At each corner of a robot carriage a block holds three rollers round the edge of a flat rail, 25 mm thick. Seen from outside the track, this one has the carriage's end on its right.

Datum: the rail's top and outer edge, and the carriage's end.

- Rollers: 52 mm in diameter, above, below and outside the rail. The lower stud is 20 mm; the other two have eccentrics 24 × 18 long. All studs reach 40.5 mm from the roller's collar and take M20 × 1.5 nuts, 30 across flats and 10 high, with 37 mm washers, 3 thick.
- Carriage plate: 82 mm above the rail, reaching 70 mm outward. M10 screws 15 and 113 mm from the end, 20 mm inward and 52 mm outward. 8 mm dowels at 58 mm (outward row) and 82 mm (inward row).
- A wiper on the end face: two M5, 22 mm outward, 3 mm inside the rail's top and bottom.
- Load: 5 kN a roller, 10 kN in a crash.
- Eccentrics must be adjustable under the fitted plate.
- 120 a year.

Three stud axes must stay true to each other under 10 kN, so the block is milled from solid C45. At 120 a year a casting would still need most of the same cuts.

It is an L, 125 mm long: a 56 mm leg at the carriage's end carries the upper and lower rollers one above the other, and the part beside it carries the side roller. The faces that the roller collars bear on stand 2 mm off the rail.

Each stud seat is 22 mm long against an eccentric of 18, so the nut clamps the block and not the eccentric. The nuts of the leg sit in 44 mm pockets. The side roller's nut would be hidden under the plate, so a slot 32 mm high, open to the side and the inner end, lets a spanner in. An M8 set screw holds the upper eccentric while its nut is tightened.

One dowel gets a round hole, the other a slot that points at it, so their spacing can vary.

The part in OpenSCAD (millimetres):

```openscad
/*
Left roller block.

The origin lies on the floor, in the middle of the track and of the carriage, with z up. In the result the rail's top
is z = 313, its outer edge y = 200 and the carriage's end x = -385; the right block is drawn first, at x = +385, and mirrored.
*/

$fn = 96;
eps = 0.01;

PITCH = [[5, 0.8], [10, 1.5]];  // ISO 261
LEAD_IN = 0.5;
REAM_LEAD_IN = 0.3;
SLOT_ROOM = 1;  // of a dowel along its slot, each way

SEAT_Z = 288;
RAIL_OUT = 200;
RAIL_T = 25;
RAIL_TOP = SEAT_Z + RAIL_T;
PLATE_L = 770;
PLATE_W = 540;
PLATE_Z = 395;
ROLLER_D = 52;
STUD_D = 20;
ECCENTRIC_D = 24;
STUD_SEAT = 22;  // the seat is longer than the eccentric, so that the nut clamps the block
STUD_POCKET = 44;
BLOCK_END = PLATE_L / 2;
BLOCK_L = 125;
BLOCK_LEG = 56;
BLOCK_IN = 165;
BLOCK_LOW = 234;
BLOCK_FACE = RAIL_OUT + 2;  // the upper and lower rollers' collars bear here
BLOCK_SOLE = RAIL_TOP + 2;  // and the side roller's here
BLOCK_ROOF = RAIL_TOP + ROLLER_D + 3;
BLOCK_NOOK_R = 11;

function arc(centre, r, from, to, steps = 24) =
    [for (i = [0:steps]) let (a = from + (to - from) * i / steps) centre + r * [cos(a), sin(a)]];

BLOCK_OUTLINE = concat(
    [[BLOCK_END, PLATE_Z], [BLOCK_END, BLOCK_LOW], [BLOCK_END - BLOCK_LEG, BLOCK_LOW]],
    arc([BLOCK_END - BLOCK_LEG - BLOCK_NOOK_R, BLOCK_SOLE - BLOCK_NOOK_R], BLOCK_NOOK_R, 0, 90),
    [[BLOCK_END - BLOCK_L, BLOCK_SOLE], [BLOCK_END - BLOCK_L, PLATE_Z]]);
BLOCK_RELIEF = concat(
    [[BLOCK_END + eps, BLOCK_ROOF]],
    arc([BLOCK_END - BLOCK_LEG - 2 + BLOCK_NOOK_R, BLOCK_ROOF - BLOCK_NOOK_R], BLOCK_NOOK_R, 90, 180),
    [[BLOCK_END - BLOCK_LEG - 2, BLOCK_SOLE], [BLOCK_END - BLOCK_L - eps, BLOCK_SOLE],
     [BLOCK_END - BLOCK_L - eps, BLOCK_LOW - eps], [BLOCK_END + eps, BLOCK_LOW - eps]]);  // room for the rail and the upper roller
ROLLER_X = BLOCK_END - BLOCK_LEG / 2;
SIDE_ROLLER_X = BLOCK_END - 95;
SPANNER_SLOT_H = 32;  // open to the side and the inner end, so that a spanner swings on the side roller's nut under the plate
SPANNER_SLOT_Y = 192;
STUD_LOCK_L = (BLOCK_LEG - ECCENTRIC_D) / 2;  // a set screw holds the upper eccentric while its nut is tightened
BLOCK_TAPS = [for (x = [BLOCK_END - 15, BLOCK_END - 113], y = [180, 252]) [x, y]];
BLOCK_DOWELS = [[BLOCK_END - 58, 252], [BLOCK_END - 82, 180]];
WIPER_TAPS = [for (z = [SEAT_Z + 3, RAIL_TOP - 3]) [222, z]];


// Extrudes an (x, z) profile from y = start to y = end.
module prism(start, end) {
    translate([0, end, 0]) rotate([90, 0, 0]) linear_extrude(end - start) children();
}

// All holes enter at z = 0 and go down.
// The drill runs on below the thread or the reamed length, and ends in its point.
module blind_hole(d, depth, drill_d, drilled) {
    rotate_extrude()
        polygon([[0, eps], [d / 2, eps], [d / 2, -depth], [drill_d / 2, -depth],
                 [drill_d / 2, -drilled], [0, -drilled - 0.3 * drill_d]]);
}

module tapped_hole(d, depth) {
    pitch = lookup(d, PITCH);
    blind_hole(d, depth, ceil(10 * (d - pitch) - 0.1) / 10, depth + 3 * pitch);
}

module through_hole(d, depth) {
    translate([0, 0, -depth - eps]) cylinder(h = depth + 2 * eps, d = d);
}

module lead_in(d, size) {
    translate([0, 0, -size]) cylinder(h = size + eps, r1 = d / 2, r2 = d / 2 + size + eps);
}

module stud_hole(z, d) {
    depth = PLATE_W / 2 - BLOCK_FACE;
    translate([ROLLER_X, PLATE_W / 2, z]) rotate([-90, 0, 0]) {
        through_hole(d, depth);
        translate([0, 0, STUD_SEAT - depth]) cylinder(h = depth - STUD_SEAT + eps, d = STUD_POCKET);
    }
}

// A slot that points at the dowel that centres the piece, as wide as its own dowel, with a lead-in at its mouth.
module dowel_slot(d, depth) {
    toward = BLOCK_DOWELS[1] - BLOCK_DOWELS[0];
    translate([BLOCK_DOWELS[1].x, BLOCK_DOWELS[1].y, PLATE_Z]) rotate(atan2(toward.y, toward.x)) {
        hull() for (u = [-SLOT_ROOM, SLOT_ROOM])
            translate([u, 0, -depth]) cylinder(h = depth + eps, d = d);
        hull() for (u = [-SLOT_ROOM, SLOT_ROOM])
            translate([u, 0, 0]) lead_in(d, LEAD_IN);
    }
}

module spanner_slot() {
    prism(SPANNER_SLOT_Y, PLATE_W / 2 + eps)
        translate([BLOCK_END - BLOCK_L - BLOCK_NOOK_R - 1, BLOCK_SOLE + STUD_SEAT])
            offset(r = BLOCK_NOOK_R) offset(delta = -BLOCK_NOOK_R)
                square([BLOCK_L - BLOCK_LEG + BLOCK_NOOK_R + 1, SPANNER_SLOT_H]);
}

module right_roller_block() {
    difference() {
        union() {
            prism(BLOCK_FACE, PLATE_W / 2) polygon(BLOCK_OUTLINE);
            prism(BLOCK_IN, PLATE_W / 2) difference() {
                polygon(BLOCK_OUTLINE);
                polygon(BLOCK_RELIEF);
            }
        }
        spanner_slot();

        // upper, lower and side studs
        stud_hole(RAIL_TOP + ROLLER_D / 2, ECCENTRIC_D);
        stud_hole(SEAT_Z - ROLLER_D / 2, STUD_D);
        translate([SIDE_ROLLER_X, RAIL_OUT + ROLLER_D / 2, BLOCK_SOLE]) rotate([180, 0, 0]) {
            through_hole(ECCENTRIC_D, STUD_SEAT);
            lead_in(ECCENTRIC_D, REAM_LEAD_IN);
        }

        // set screw of the upper eccentric
        translate([BLOCK_END, BLOCK_FACE + STUD_SEAT / 2, RAIL_TOP + ROLLER_D / 2]) rotate([0, 90, 0])
            through_hole(8, STUD_LOCK_L + 2);

        // screws and dowels of the plate
        for (p = BLOCK_TAPS)
            translate([p.x, p.y, PLATE_Z]) tapped_hole(10, 16);
        translate([BLOCK_DOWELS[0].x, BLOCK_DOWELS[0].y, PLATE_Z]) {
            blind_hole(8, 15, 7.8, 16);
            lead_in(8, REAM_LEAD_IN);
        }
        dowel_slot(8, 15);

        // wiper
        for (p = WIPER_TAPS)
            translate([BLOCK_END, p[0], p[1]]) rotate([0, 90, 0]) tapped_hole(5, 10);
    }
}

module left_roller_block() {
    mirror([1, 0, 0]) right_roller_block();
}

left_roller_block();
```
